Yearly need: 30,000 wheels for the second stage of a servo gear train. The wheel turns round a fixed tower and carries a pinion above it. Heights in mm, from the lowest level the wheel may reach.

- Tower: 7.0 in diameter, coaxial, top at z 3.4.
- Driving pinion: 14 teeth, module 0.3, 20°, profile shift +0.3, 9.6 from the axis; teeth from z −0.6 to 1.8. The ratio is to be 50:14.
- Carried pinion: a stub of 5.035 (js7) from z 3.5 to 5.8, where its shoulder stops. It runs on the pin and guides the wheel.
- Another pinion, 7.6 in diameter, stands 9.6 from the axis above z 1.9. A large wheel passes overhead at z 6.2.

At stall the wheel passes 0.143 N·m to its pinion, for 2 s at most before the controller cuts the current back; the working load is 0.048 N·m. It turns at up to 910 rpm, greased.

The teeth must lie low, beside the tower, while the pinion sits above it. That makes the wheel a hat: a toothed brim 1.5 mm thick, a sleeve over the tower, and a web on top that grips the pinion.

The sleeve's bore is 7.8 mm, 0.4 mm clear of the tower all round. Its outside is 9.6 mm, which leaves 1 mm to the neighbouring pinion. The brim ends at z 1.5, below that pinion.

The web is 2 mm thick, with a 5.0 mm H7 hole for a press fit on the stub. The hat ends at z 5.8, where the pinion's shoulder stops.

At stall the teeth see 143 / 7.5 = 19 N, about 105 MPa at the root with a form factor of 0.4. Quenched and tempered 42CrMo4 bears that easily. Whether it needs further hardening is up to the flanks: with one pair of teeth in mesh they see 189.8 × 2.5 × √(19 / (1.5 × 4.2) × 64 / 50) = 930 MPa at stall, and 540 MPa at the working load. At 30 HRC they bear 760 MPa for good, so the steel will do without it as long as stalls stay short. The hat is turned and bored from bar, reamed, and hobbed at the brim.

The model, in build123d:

```python
"""Gear wheel 2. Hat-shaped, to cover the pin tower."""

import math
from collections import namedtuple
from build123d import *

LEAD_IN = 0.3
Teeth = namedtuple("Teeth", "count module shift thinning")  # thinning, in mm, is taken off each tooth for backlash; the shift of -0.4, against the driving pinion's +0.3, cuts the wheel deeper, for room at the tips, and adds a little backlash
WHEEL_2 = Teeth(50, 0.3, -0.4, 0.03)
PRESSURE_ANGLE = 20
WHEEL_2_T = 1.5
HAT_D, HAT_BORE_D, HAT_H, HAT_WEB = 9.6, 7.8, 5.8, 2.0
SEAT_2_D = 5.0
SEAT_CHAMFER = 0.15


def tip_d(teeth):
    return teeth.module * (teeth.count + 2 + 2 * teeth.shift)


def root_d(teeth):
    return teeth.module * (teeth.count - 2.5 + 2 * teeth.shift)


def tooth_outline(teeth, outside=None):
    """Involute teeth, the first centred on +X; `outside` cuts them off at that diameter."""
    angle = math.radians(PRESSURE_ANGLE)
    pitch_r = teeth.module * teeth.count / 2
    base_r = pitch_r * math.cos(angle)
    low, high = root_d(teeth) / 2, (outside or tip_d(teeth)) / 2
    thickness = teeth.module * (math.pi / 2 + 2 * teeth.shift * math.tan(angle)) - teeth.thinning

    def flank(r, side, turn):
        roll = math.acos(min(base_r / r, 1))
        a = turn + side * (thickness / (2 * pitch_r) + math.tan(angle) - angle - math.tan(roll) + roll)
        return r * math.cos(a), r * math.sin(a)

    radii, step = (low, (low + high) / 2, high), 2 * math.pi / teeth.count
    with BuildSketch() as outline:
        with BuildLine():
            for k in range(teeth.count):
                rise, fall = [flank(r, -1, k * step) for r in radii], [flank(r, 1, k * step) for r in radii]
                ThreePointArc(*rise)
                RadiusArc(rise[-1], fall[-1], -high)
                ThreePointArc(*reversed(fall))
                RadiusArc(fall[0], flank(low, -1, (k + 1) * step), -low)
        make_face()
    return outline.sketch


def tooth_gaps(teeth):
    """What the hob takes out of a blank."""
    with BuildSketch() as gaps:
        Circle(tip_d(teeth))
        add(tooth_outline(teeth, tip_d(teeth) + teeth.module / 30), mode=Mode.SUBTRACT)
    return gaps.sketch


def half_section(points):
    """A turned piece's outline, as (diameter, z), ready to revolve about Z."""
    with BuildSketch(Plane.XZ) as section:
        Polygon(*[(d / 2, z) for d, z in points], align=None)
    return section.sketch


with BuildPart() as wheel:
    revolve(half_section([(HAT_BORE_D, 0), (tip_d(WHEEL_2), 0), (tip_d(WHEEL_2), WHEEL_2_T), (HAT_D, WHEEL_2_T),
                          (HAT_D, HAT_H - LEAD_IN), (HAT_D - 2 * LEAD_IN, HAT_H), (SEAT_2_D + 2 * SEAT_CHAMFER, HAT_H),
                          (SEAT_2_D, HAT_H - SEAT_CHAMFER), (SEAT_2_D, HAT_H - HAT_WEB), (HAT_BORE_D, HAT_H - HAT_WEB)]), Axis.Z)
    extrude(tooth_gaps(WHEEL_2), WHEEL_2_T, mode=Mode.SUBTRACT)

result = wheel.part
```
